The chassis carries motor and gears of a clip-on drive and seats it on a strut. Heights are from the underside of the strut's flange, sideways sizes from its axis. The seat is 16.33 mm in diameter and 9 mm high; below it the strut is 14 mm, and there the drive goes on from the side before it slides up. A latch 2.6 mm thick, centred 3.3 mm below the flange, snaps in from behind and spreads to 20.2 mm. Two 2 mm dowels stand out sideways to 11.95 mm, 3 mm up, from a 19.5 mm hub with a 9.7 mm wide notch in front. There the strut is cut flat too, flange and all, 6.5 mm from its axis and from 5 mm below the flange up. An idler turns on a 3 mm pin at 13.25 mm, from 5.1 mm up; the motor's 3 mm shaft is at 21.7 mm, with a 4.98 mm pilot and two M1.6 screws 4.7 mm to either side. A plastic deck lies 0.7 mm below the flange. A plastic saddle covers the gears, and its fork, 24.8 mm wide inside, passes round the hub. Seen from the front, its room is 15.8 mm in radius about a point 1.5 mm to the left and 10.5 mm in front of the axis, and ends 12.3 mm to the right. Two 2.2 mm screws hold it from below, through the chassis: one 10.3 mm to the left and 21 mm in front, the other 8.6 mm to the right and 19.8 mm in front. Torque on the strut reaches 1.1 N m. 3,000 yearly.

Gear centres and seat must agree closely, so I make them in one piece, milled from aluminium 7075 and hard anodised.

A collar wraps the seat by 240 degrees. Its 14.2 mm opening passes the plain strut, but not the seat. A groove inside, 21.2 mm wide, lets the latch spread as it snaps on.

The collar alone would let the drive turn. Two lugs therefore rise behind the dowels, 0.07 mm off them and close under the gears. One takes 1.1 N m / 11 mm = 100 N.

A 4.5 mm plate bears the gears. Its 9.5 mm nose, chamfered on top, enters the hub's notch and lines the drive up. The motor's pilot and a bush right under the pinion have seats in line, cut from below. An O-ring sits between them. A land 1.2 mm high round the shaft stands on the deck, takes the motor screws' pull and leaves room for a gasket.

CAD program (FreeCAD, mm):

```python
"""Chassis. The strut's axis is x = y = 0, the underside of its flange is at z = 121, and the front faces -y."""

import math
import FreeCAD as App
import Part
from FreeCAD import Vector

LEAD_IN = 0.3
TIGHT = 0.02
COATED_RUN = 0.07  # off a shaft, where it or its bore is hard anodised
SEAT_D = 16.4
SEAT_TOP = 121
LATCH_Z = (116.3, 119.1)
HUB_D = 19.5
HUB_PIN_D = 2
HUB_PIN_Z = 124
WALL = 1.5
COVER_AT = Vector(-1.5, -10.5, 0)
FORK_HALF = 14
FORK_TIP = 5
COLLAR_R, COLLAR_END, COLLAR_GAP, LATCH_ROOM = 12.2, 112.3, 14.2, 10.6  # the latch spreads to 10.1 as it snaps over the tube
LUG_R, LUG_FACE, LUG_BACK, LUG_TOP = HUB_D / 2 + 0.2, HUB_PIN_D / 2 + COATED_RUN, 4.4, HUB_PIN_Z + HUB_PIN_D / 2  # on the collar's arms, within the saddle's fork
DECK_Z = 120.3
GASKET_GAP = 1.2
CHASSIS_T = 4.5
CHASSIS_Z = DECK_Z + GASKET_GAP
CHASSIS_TOP = CHASSIS_Z + CHASSIS_T
CHASSIS_R, CHASSIS_BACK, NOSE_HALF, NOSE_TIP, LAND_R, LAND_END_R = 15.6, -13.2, 4.75, -7.4, 3.2, 1.8
NOSE_CHAMFER, NOSE_CHAMFER_END = 0.8, -10.5
GEAR_MODULE = 0.5
NUT_TEETH = 32
IDLER_TEETH = 21
PINION_TEETH = 12
PINION_SHIFT = 0.4
IDLER_Y = -GEAR_MODULE * (NUT_TEETH + IDLER_TEETH) / 2
MOTOR_Y = IDLER_Y - GEAR_MODULE * ((IDLER_TEETH + PINION_TEETH) / 2 + PINION_SHIFT)
BUSH_D = 4.5
SHAFT_BUSH_L = 3
PILOT_D = 5
SHAFT_D = 3
MOTOR_M = 1.6
MOTOR_SCREW_X = 4.7
MOTOR_SCREW_SINK = 1.7
GLAND_TOP = CHASSIS_TOP - SHAFT_BUSH_L
BOSS_R = 13.7
BOSS_ANGLES = (230, 317.5)
SADDLE_SCREW_D = 2.2


def polar(r, angle, centre=Vector(0, 0, 0)):
    return centre + Vector(r * math.cos(math.radians(angle)), r * math.sin(math.radians(angle)), 0)


BOSSES = [polar(BOSS_R, a, COVER_AT) for a in BOSS_ANGLES]
MOTOR_SCREWS = [Vector(x, MOTOR_Y, 0) for x in (-MOTOR_SCREW_X, MOTOR_SCREW_X)]
IDLER_PIN_FLOOR = CHASSIS_Z - 1.5  # the reamer runs out in the collar


def prism(edges, z, height):
    face = Part.Face(Part.Wire(edges))
    return face.extrude(Vector(0, 0, height)).translated(Vector(0, 0, z))


def centred_box(width, y_min, y_max, z, height):
    return Part.makeBox(width, y_max - y_min, height, Vector(-width / 2, y_min, z))


def cylinder(r, at, z, top):
    return Part.makeCylinder(r, top - z, Vector(at.x, at.y, z))


def vee(half, angle, length):
    """What a pointed cutter takes from under z = 0: a groove, twice half wide, that starts at the origin and runs along x."""
    depth = half / math.tan(math.radians(angle / 2))
    points = [Vector(0, 0, -depth), Vector(0, half, 0), Vector(0, -half, 0), Vector(0, 0, -depth)]
    groove = Part.Face(Part.makePolygon(points)).extrude(Vector(length, 0, 0))
    end = Part.makeCone(0, half, depth, Vector(0, 0, -depth), Vector(0, 0, 1), 180)
    return groove.fuse(end.rotated(Vector(0, 0, 0), Vector(0, 0, 1), 90))


def chassis_plate():
    disc = cylinder(CHASSIS_R, COVER_AT, CHASSIS_Z, CHASSIS_TOP)
    side = FORK_HALF - WALL - 0.5
    bounds = Part.makeBox(3 * CHASSIS_R, 2 * CHASSIS_R, CHASSIS_T,
                          Vector(side - 3 * CHASSIS_R, CHASSIS_BACK - 2 * CHASSIS_R, CHASSIS_Z))
    nose = centred_box(2 * NOSE_HALF, CHASSIS_BACK, NOSE_TIP, CHASSIS_Z, CHASSIS_T)
    plate = disc.common(bounds).fuse(nose).removeSplitter()
    corners = [e for e in plate.Edges
               if abs(abs(e.CenterOfMass.x) - NOSE_HALF) < 0.01 and abs(e.CenterOfMass.y - CHASSIS_BACK) < 0.01]
    plate = plate.makeFillet(1.6, corners)
    return plate.cut(cylinder(SEAT_D / 2, Vector(0, 0, 0), CHASSIS_Z - 1, CHASSIS_TOP + 1))


def chassis_land():
    """Takes the motor screws' pull, and limits the gasket's squeeze."""
    lean = math.degrees(math.acos((LAND_R - LAND_END_R) / MOTOR_SCREW_X))
    edges = []
    for a in (0, 180):
        centre = polar(MOTOR_SCREW_X, a)
        edges += [
            Part.LineSegment(polar(LAND_R, a - lean), polar(LAND_END_R, a - lean, centre)).toShape(),
            Part.Arc(*[polar(LAND_END_R, a + turn, centre) for turn in (-lean, 0, lean)]).toShape(),
            Part.LineSegment(polar(LAND_END_R, a + lean, centre), polar(LAND_R, a + lean)).toShape(),
            Part.Arc(*[polar(LAND_R, a + turn) for turn in (lean, 90, 180 - lean)]).toShape(),
        ]
    return prism(edges, DECK_Z, GASKET_GAP).translated(Vector(0, MOTOR_Y, 0))


def collar_wrap():
    """Wraps the seat by 240 degrees, and so centres the module; its gap passes the plain tube."""
    r, gap = SEAT_D / 2, COLLAR_GAP / 2
    y = math.sqrt(r ** 2 - gap ** 2)
    edges = [
        Part.Arc(Vector(-COLLAR_R, 0, 0), Vector(0, -COLLAR_R, 0), Vector(COLLAR_R, 0, 0)).toShape(),
        Part.makePolygon([Vector(COLLAR_R, 0, 0), Vector(COLLAR_R, FORK_TIP, 0), Vector(gap, FORK_TIP, 0), Vector(gap, y, 0)]),
        Part.Arc(Vector(gap, y, 0), Vector(0, -r, 0), Vector(-gap, y, 0)).toShape(),
        Part.makePolygon([Vector(-gap, y, 0), Vector(-gap, FORK_TIP, 0), Vector(-COLLAR_R, FORK_TIP, 0), Vector(-COLLAR_R, 0, 0)]),
    ]
    return prism(edges, COLLAR_END, CHASSIS_Z - COLLAR_END)


def collar_lugs():
    """They slide up behind the hub's dowels, close under the gears: there they take the drive's torque and hold the idler in mesh."""
    bar = centred_box(2 * COLLAR_R, LUG_FACE, LUG_BACK, SEAT_TOP, LUG_TOP - SEAT_TOP)
    return bar.cut(cylinder(LUG_R, Vector(0, 0, 0), SEAT_TOP - 1, LUG_TOP + 1))


def latch_slot():
    edges = [
        Part.Arc(Vector(-LATCH_ROOM, 0, 0), Vector(0, -LATCH_ROOM, 0), Vector(LATCH_ROOM, 0, 0)).toShape(),
        Part.makePolygon([Vector(LATCH_ROOM, 0, 0), Vector(LATCH_ROOM, COLLAR_R, 0),
                          Vector(-LATCH_ROOM, COLLAR_R, 0), Vector(-LATCH_ROOM, 0, 0)]),
    ]
    return prism(edges, LATCH_Z[0], LATCH_Z[1] - LATCH_Z[0])


def countersunk(r, sink_r, at, floor):
    """A hole from the chassis' top down to the floor, with a 90 degree countersink."""
    sink = sink_r - r
    hole = cylinder(r, at, floor, CHASSIS_TOP)
    return hole.fuse(Part.makeCone(r, sink_r, sink, Vector(at.x, at.y, CHASSIS_TOP - sink)))


chassis = collar_wrap()
# only the nose and the lugs rise past the tube's flange
above = centred_box(3 * COLLAR_R, -1.5 * COLLAR_R, 1.5 * COLLAR_R, SEAT_TOP, CHASSIS_T)
above = above.cut(centred_box(2 * NOSE_HALF, NOSE_TIP - COLLAR_R, NOSE_TIP, SEAT_TOP, CHASSIS_T))
chassis = chassis.cut(above)
chassis = chassis.fuse(collar_lugs()).removeSplitter()
chassis = chassis.cut(latch_slot())
chassis = chassis.fuse(chassis_plate()).removeSplitter()

lead_in = vee(NOSE_CHAMFER + LEAD_IN, 90, -NOSE_CHAMFER_END).rotated(Vector(0, 0, 0), Vector(0, 0, 1), 90)
for side in (1, -1):  # leads the nose into the hub's notch
    chassis = chassis.cut(lead_in.translated(Vector(side * (NOSE_HALF + LEAD_IN), NOSE_CHAMFER_END, CHASSIS_TOP)))

chassis = chassis.fuse(chassis_land()).removeSplitter()

motor = Vector(0, MOTOR_Y, 0)
idler = Vector(0, IDLER_Y, 0)
holes = [
    cylinder(PILOT_D / 2, motor, DECK_Z, GLAND_TOP),
    countersunk(BUSH_D / 2, BUSH_D / 2 + LEAD_IN / 2, motor, DECK_Z),  # for the bush that bears the shaft right under the pinion
    countersunk((SHAFT_D - TIGHT) / 2, SHAFT_D / 2 + LEAD_IN / 2, idler, IDLER_PIN_FLOOR),
]
for at in MOTOR_SCREWS:
    holes.append(cylinder((MOTOR_M + 0.2) / 2, at, DECK_Z, CHASSIS_TOP))
    holes.append(cylinder(MOTOR_M + 0.05, at, CHASSIS_TOP - MOTOR_SCREW_SINK, CHASSIS_TOP))
for at in BOSSES:
    holes.append(cylinder((SADDLE_SCREW_D + 0.2) / 2, at, DECK_Z, CHASSIS_TOP))
for hole in holes:
    chassis = chassis.cut(hole)

result = chassis.removeSplitter()
Part.show(result)
```
